A reception robot has an upright post that carries its upper body. The post stands on a base plate and passes through an equipment deck 103 mm higher. This part ties the post to the deck.

- Post: 40 mm square steel tube. With tolerance it may measure 40.5 mm, with outer corner radii down to 4.8 mm.
- Deck: 3 mm sheet, with a 42 mm slot that is open to the front. Four M6 threads lie 30 mm to each side of the post's axis and 40 mm ahead of and behind it. The part lies on the deck's top face.
- Load: 540 N level, in any direction, when someone pushes the robot's screen.
- Room from the post's axis: 53 mm behind (battery tray), 56 mm ahead (converter), 79 mm to each side.
- The deck must come off for repair.
- Indoors, 100 a year.

The part has to be permanent on the post and removable from the deck. I make it a flat plate of 5 mm S235, laser-cut, welded to the post and screwed to the deck.

The plate is 76 x 100 mm with 8 mm corners. Its four 6.6 mm holes match the deck's threads, and their centres lie 8 and 10 mm from the edges. It stays 3 mm clear of the battery tray. Each screw sees 540/4 = 135 N, which is small for M6.

The window for the post is 41 mm square, so that the largest tube enters with 0.5 mm to spare, with 4 mm corners to pass the sharpest one. It is offset by 0.5 mm in both directions. A nominal 40 mm tube then lies against two of its sides and is centred on the screw pattern, and the welds bridge the gap on the other two. All the welds go on the plate's top face: underneath, the deck's slot leaves only 1 mm beside the tube, and a fillet there would hold the plate off the deck.

The model, in build123d:

```python
"""Deck lug."""

from functools import cache
from build123d import *

ADD = Mode.ADD
CUT = Mode.SUBTRACT
SIDES = (-1, 1)


def corners(across, along, middle=(0, 0)):
    return [(middle[0] + i * across / 2, middle[1] + j * along / 2) for i in SIDES for j in SIDES]


PLATE_T = 5
SPINE = 40
SPINE_PLAY, SPINE_HOLE_CORNER = 1, 4  # the plate takes EN 10219 tube at its largest and sharpest, and is welded lying against two of its faces
DECK_LUG, DECK_LUG_HOLES = (76, 100), corners(60, 80)


def level(spots, z, middle=(0, 0)):
    return [(x + middle[0], y + middle[1], z) for x, y in spots]


def rod(d, a, b, mode=ADD):
    way = Vector(b) - Vector(a)
    add(Solid.make_cylinder(d / 2, way.length, Plane(Vector(a), z_dir=way)), mode=mode)


def bore(d, a, b):
    rod(d, a, b, CUT)


def punch(d, spots, at=Location(), deep=8):
    """Plain holes along the Z of a place, through the sheet that lies there."""
    for spot in spots:
        bore(d, (at * Pos(Vector(spot) + Vector(0, 0, deep))).position, (at * Pos(Vector(spot) - Vector(0, 0, deep))).position)


def spine_hole():
    with Locations((SPINE_PLAY / 2, SPINE_PLAY / 2)):
        RectangleRounded(SPINE + SPINE_PLAY, SPINE + SPINE_PLAY, SPINE_HOLE_CORNER, mode=CUT)


@cache
def make_deck_lug():
    with BuildPart() as lug:
        with BuildSketch():
            RectangleRounded(*DECK_LUG, 8)
            spine_hole()
        extrude(amount=PLATE_T)
        punch(6.6, level(DECK_LUG_HOLES, 0))
    return lug.part


result = make_deck_lug()
```
